Design the intermediate spring element of an airless rover wheel. Eight alternate with eight existing hoops, at 22.5° steps.

Measure from the wheel's axis and mid-plane. The foot sits against both faces of a spacer ring, at 17 mm either side; M4 bolts pass on a 164 mm circle. A hub cone of 91 mm radius bears on the feet on one side, where its edge has a 3 mm chamfer, and runs out to 40 mm; the spring must pass outside it.

Each neighbouring hoop is 30 mm wide. Its tread is 76 mm wide, with a flat underside 141.1 mm from the axis that reaches 25 mm to each side of its middle. Your piece must close the gap between two such treads and join them permanently. The neighbours carry the grousers, at 152 mm radius.

A wheel carries 190 N, and twice that on a rock. The ground is abrasive sand, sometimes wet. We need 64 a year.

The piece must be spring, tread and link at once, so I cut it as one blank from 0.91 mm stainless 301 strip. Laser cutting and folding need no die for 64 pieces.

Two rolled arches form a hoop 130 mm wide over all. Its feet fold inward onto the spacer, with 4.5 mm bolt holes. They narrow from 30 to 24 mm at 76 mm radius, where sixteen feet have only 30.2 mm each.

The tread's outer face lies at 142 mm, level with its neighbours. Both ends fold down by 22.5° and run flat under the next treads, stopping 15.2 mm from their middles. That clears each 30 mm hoop by 0.2 mm and leaves about 10 mm for spot welds. The welds work in shear and stay off the ground. Spring rate and fatigue life have to be tested on a complete wheel.

CAD program (CadQuery, mm):

```python
"""Lap blade. The blades between: their treads run on under both neighbours, where the welds lie in shear and off the ground."""

import math
import cadquery as cq

CLEAR = {2: 2.4, 2.5: 2.9, 3: 3.4, 4: 4.5, 5: 5.5, 6: 6.6}  # ISO 273, medium
BLADES = 16


class BLADE:
    t = 0.91
    wide = 30
    root, tread = 92, 142  # radii
    flat = 80
    bend = 3.7
    tab, tab_end, tab_wide = 17, 76, 24  # tab_end: radius
    shoe = 76


LAP_END = BLADE.wide / 2 + 0.2  # from the middle of a blade to the lap under it: its hoop goes in past the lap, and 10 is left for the welds
BLADE_PCD, BLADE_M = 164, 4  # long bolts, screwed into the cone


def polar(r, angle, centre=(0, 0)):
    return centre[0] + r * math.cos(math.radians(angle)), centre[1] + r * math.sin(math.radians(angle))


b = BLADE
under, step = b.tread - b.t, 360 / BLADES
knee = (under - b.tread * math.cos(math.radians(step))) / math.sin(math.radians(step))

# A spring hoop. x is radial, z along the axle.
hoop = (
    cq.Workplane("XZ")
    .moveTo(b.tread, 0)
    .lineTo(b.tread, b.flat / 2)
    .tangentArcPoint((b.root, b.flat / 2), relative=False)
    .lineTo(b.root, b.tab + b.t + b.bend)
    .tangentArcPoint((b.root - b.bend, b.tab + b.t), relative=False)
    .lineTo(b.tab_end, b.tab + b.t)
    .lineTo(b.tab_end, b.tab)
    .lineTo(b.root - b.bend, b.tab)
    .tangentArcPoint((b.root + b.t, b.tab + b.t + b.bend), relative=False)
    .lineTo(b.root + b.t, b.flat / 2)
    .tangentArcPoint((under, b.flat / 2), relative=False)
    .lineTo(under, 0)
    .close()
    .extrude(b.wide / 2, both=True)
    .mirror("XY", union=True)
)

for s in (-1, 1):  # the tabs narrow toward the hub
    hoop = hoop.cut(
        cq.Workplane("XY")
        .polyline([(b.tab_end, s * b.tab_wide / 2), (b.tab_end + 9, s * b.wide / 2), (b.tab_end, s * b.wide / 2)])
        .close()
        .extrude(b.flat / 2, both=True)
    )

hoop = hoop.cut(
    cq.Workplane("XY")
    .center(BLADE_PCD / 2, 0)
    .circle(CLEAR[BLADE_M] / 2)
    .extrude(b.flat / 2, both=True)
)

# Its own length of tread, bent down at both ends to pass under the neighbours.
tip = polar(LAP_END, 90 - step, polar(under, -step))
outer_knee = (b.tread, -knee)
inner_knee = (under, -knee + b.t * math.tan(math.radians(step / 2)))
tread = (
    cq.Workplane("XY")
    .polyline([(b.tread, 0), outer_knee, tip, polar(-b.t, -step, tip), inner_knee, (under, 0)])
    .close()
    .extrude(b.shoe / 2, both=True)
    .edges(cq.selectors.NearestToPointSelector((*outer_knee, 0)))
    .fillet(b.bend + b.t)
    .edges(cq.selectors.NearestToPointSelector((*inner_knee, 0)))
    .fillet(b.bend)
    .mirror("XZ", union=True)
)

result = hoop.union(tread)
```
